The metal core of a robot finger's first link needs a cover that comes off for repairs; 800 a year. Measure z from the knuckle axis toward the tip and y toward the back. The core is a channel 9 mm wide whose back is at y 5. From z 26 on it widens to a fork of 12.3 mm, whose ears have a radius of 3.8 mm about the middle joint at z 35.5. The fork's back stays at y 5 up to z 30.1, where it holds a guide pin for cords, and slopes down to the ears from there. A pulley of 12.3 mm diameter turns on the middle joint, within 1.9 mm of the finger's middle plane, and its cord stands out of the channel's back from z 24 on. A loose 2 mm pin, 12 mm long, lies in that joint and must be kept in. The knuckle's ears have a radius of 8 mm, and the link bends 84° there; the next link, with lugs 9 mm wide and 5 mm in radius, bends 90°, and beside the lugs its own cover keeps 6.55 mm from the joint's axis. A rubber pad covers the front, forward of y -5.6. The core offers an M1.6 hole at z 12.7, y 0, on the +x side. Keep the finger under 20 mm in width and depth. It meets only handling knocks.

With a pad on the front, the cover has to go on from the back, so it is a U that slides over the core and is held by one M1.6 screw with a sunk head. Its outside is a rounded rectangle that tapers from 15.9 to 15.2 mm in width. The sides are about 3.2 mm thick beside the channel and 1.4 mm beside the wider fork, with 0.1 mm of play to the core.

Round cheeks of 6.3 mm radius reach over the middle joint and shut in both ends of its loose pin, so that pin needs no clip or glue. To take the cover off, bend the middle joint to 90° first: on a straight finger the cheeks catch on the next link's cover. The near end is cut back to 8.3 mm round the knuckle, to let its ears pass. Hooked cheeks and an inside that changes width would call for slides in a mould. I have the part sintered from PA12 powder with its outer face down, then smoothed and painted. Sintering holds only about ±0.2 mm, which can use up the 0.2 mm of play across the core, so the inside is masked from the paint and filed where it binds.

The model, in CadQuery:

```python
"""First shell."""

import math
import cadquery as cq

CLEAR = {1.6: 1.8, 2: 2.4, 2.5: 2.9, 3: 3.4}
SINK = {1.6: 3.6, 2: 4.4, 2.5: 5.5, 3: 6.3}  # their countersinks, ISO 15065
BLOCK_R = 8
SLOT_X = 2
LUG_X = 4.5
PLAY = 0.15
SHELL_GAP = 0.1
SHELL_PLAY = 0.3
FULLNESS = 4
SHELL_SCREW = (1.6, 5)
SHELL_SEAT = 2.4
GUIDE_PIN = (3.4, 29.3)
TRIM_Z = 19.5
BACK_GROOVE = 5.9
PULLEY_RIM = 0.45
PULLEY_R = 5.7

length = 35.5
start, end = (8, 7.9), (7.6, 7.4)
lug, ear, hood = 5, 3.8, 6.3
fork, throat, seat = 6.15, 7, 5.6
pad = (9.2, 26)


def side(x):
    """Sketch plane square to x, with y and z as its coordinates."""
    return cq.Workplane("YZ", origin=(x, 0, 0))


def slab(xs, ys, zs):
    """A box between two values on each axis."""
    sizes = [b - a for a, b in (xs, ys, zs)]
    return cq.Workplane().box(*sizes, centered=False).translate((xs[0], ys[0], zs[0]))


def rod(x, y, z, d, depth):
    return side(x).center(y, z).circle(d / 2).extrude(depth)


def rounded_outline(z, w, d, n):
    """A full, rounded outline at height z: n is 2 for an ellipse and 6 for nearly a rectangle."""
    fine = []
    for k in range(721):
        angle = math.radians(k / 2 - 90)
        c, s = math.cos(angle), math.sin(angle)
        fine.append(cq.Vector(w * math.copysign(abs(c) ** (2 / n), c), d * math.copysign(abs(s) ** (2 / n), s), z))
    run = [0]
    for a, b in zip(fine, fine[1:]):
        run.append(run[-1] + (b - a).Length)
    points, i = [], 0
    for k in range(28):
        s = run[-1] * k / 28
        while run[i + 1] <= s:
            i += 1
        points.append(fine[i] + (fine[i + 1] - fine[i]) * ((s - run[i]) / (run[i + 1] - run[i])))
    spline = cq.Edge.makeSpline(points, periodic=True, parameters=list(range(29)))
    return cq.Wire.assembleEdges([spline])


near = BLOCK_R + 0.3
inner = fork + SHELL_GAP
neck = length - throat  # where the link's body ends and its fork's gap begins
lip = pad[1] + 0.9
ear_foot = pad[1] + 0.1

ends = ((-1, *start), (length + hood + 1, *end))
body = cq.Workplane(obj=cq.Solid.makeLoft([rounded_outline(z, w, d, FULLNESS) for z, w, d in ends]))

profile = (
    rod(-12, 0, length, 2 * hood, 24)
    .cut(slab((-12, 12), (-ear - 5.9, -ear - 0.9), (length - 10, length + 10)))
    .union(
        side(-12)
        .polyline([
            (12, -1),
            (12, length - PLAY),
            (-ear, length - PLAY),
            (-ear, neck),
            (-seat, lip + 0.9),
            (-seat, -1),
        ])
        .close()
        .extrude(24)
    )
)
body = body.intersect(profile)
body = body.cut(slab((-LUG_X - SHELL_GAP, LUG_X + SHELL_GAP), (-12, lug + SHELL_GAP), (-12, length)))

# The first link's ears are wider at the back, where they hold the coupling cords' guide pin
r = ear + SHELL_GAP
back, foot = lug + SHELL_GAP, ear_foot - SHELL_GAP
room = (
    side(-inner)
    .moveTo(-12, foot)
    .lineTo(back, foot)
    .lineTo(back, GUIDE_PIN[1] + 0.8 + SHELL_GAP)
    .lineTo(r, length)
    .threePointArc((r * math.sqrt(0.5), length + r * math.sqrt(0.5)), (0, length + r))
    .lineTo(-12, length + r)
    .close()
    .extrude(2 * inner)
)
body = body.cut(room)
body = body.cut(slab((-LUG_X - SHELL_PLAY, LUG_X + SHELL_PLAY), (-12, 12), (length - PLAY, length + 12)))
body = body.cut(rod(-LUG_X - SHELL_PLAY, 0, length, 2 * lug + 0.9, 2 * (LUG_X + SHELL_PLAY)))

body = body.cut(rod(-12, 0, 0, 2 * near, 24))
body = body.cut(slab((-12, 12), (-12, 0), (-12, near)))
body = body.cut(slab((-12, 12), (0, 12), (-12, 5.5)))
body = body.cut(slab((-SLOT_X, SLOT_X), (0, BACK_GROOVE), (TRIM_Z, length)))

# room for the middle joint's pulley
body = body.cut(rod(-SLOT_X - 0.3, 0, length, 2 * (PULLEY_R + PULLEY_RIM + 0.3), 2 * SLOT_X + 0.6))

# The seat of the shell's sunk screw
screw_x, screw_z = LUG_X + SHELL_SEAT, pad[0] + 3.5
d = SHELL_SCREW[0]
body = body.cut(rod(screw_x, 0, screw_z, SINK[d], 5))
result = (
    body.copyWorkplane(side(screw_x))
    .pushPoints([(0, screw_z)])
    .cskHole(CLEAR[d], SINK[d], 90, depth=3)
)
```
